A speed controller's finned box on a drone's arm is closed by a flat 2 mm aluminium lid, and the joint must keep out rain driven by rotor wash at −20 to +55 °C. The box's rim is 122 × 56 mm outside with 4 mm corner radii and a 3 mm wall; four M4 screws at (±28, ±33) from its centre pull lugs down hard on the lid, which leaves the rim 1.4 mm above it. In the middle of one short side a bonded-in socket, 36 mm wide and 21 mm deep, takes the place of the wall, its underside level with the rim; 800 seals are needed a year.

The gap is fixed at 1.4 mm by the lugs, so the seal needs a soft material with a known squeeze. Closed-cell foam 2 mm thick is pressed by 30%: enough to seal, and gentle enough not to bow the thin lid between its screws. Solid rubber would push much harder for the same squeeze.

The ring follows the rim's outside, 122 × 56 mm, and is 6 mm wide. The 3 mm wall lands on its outer half, and the socket on its full width. Along the wall the other 3 mm lies inside, so a ring that is bonded slightly off centre still lies under the wall.

The screws stay outside the ring, so it needs no holes that could leak. It is laser-cut from sheet in one closed piece, without a joint. At 800 a year this needs no cutting die, and a changed outline costs nothing.

The part in build123d (millimetres):

```python
"""Lid gasket."""

import math
from build123d import *

ESC = (122, 56, 34)
ESC_LUGS = [(x, y) for x in (-28, 28) for y in (-33, 33)]
LUG_R = 6
LID_GASKET_W = 6
LID_GASKET_T = 2
CUT = Mode.SUBTRACT


def both(size):
    return -size / 2, size / 2


def round_corners(sketch, points, r):
    fillet([sketch.vertices().sort_by_distance((*p, 0))[0] for p in points], r)


def esc_plan(lugs=True, tail=0):
    """The controller box seen from above, with its four lugs."""
    with BuildSketch() as plan:
        with Locations((tail / 2, 0)):
            RectangleRounded(ESC[0] + tail, ESC[1], 4)
        if lugs:
            with Locations(*[(x, 0) for x in {x for x, _ in ESC_LUGS}]):
                SlotCenterToCenter(2 * ESC_LUGS[-1][1], 2 * LUG_R, rotation=90)
            round_corners(plan, [(x + dx, math.copysign(ESC[1] / 2, y)) for x, y in ESC_LUGS for dx in both(2 * LUG_R)], 3.2)
    return plan.sketch


with BuildPart() as part:
    with BuildSketch():
        add(esc_plan(lugs=False))
        RectangleRounded(ESC[0] - 2 * LID_GASKET_W, ESC[1] - 2 * LID_GASKET_W, 3, mode=CUT)
    extrude(amount=LID_GASKET_T)

result = part.part
```
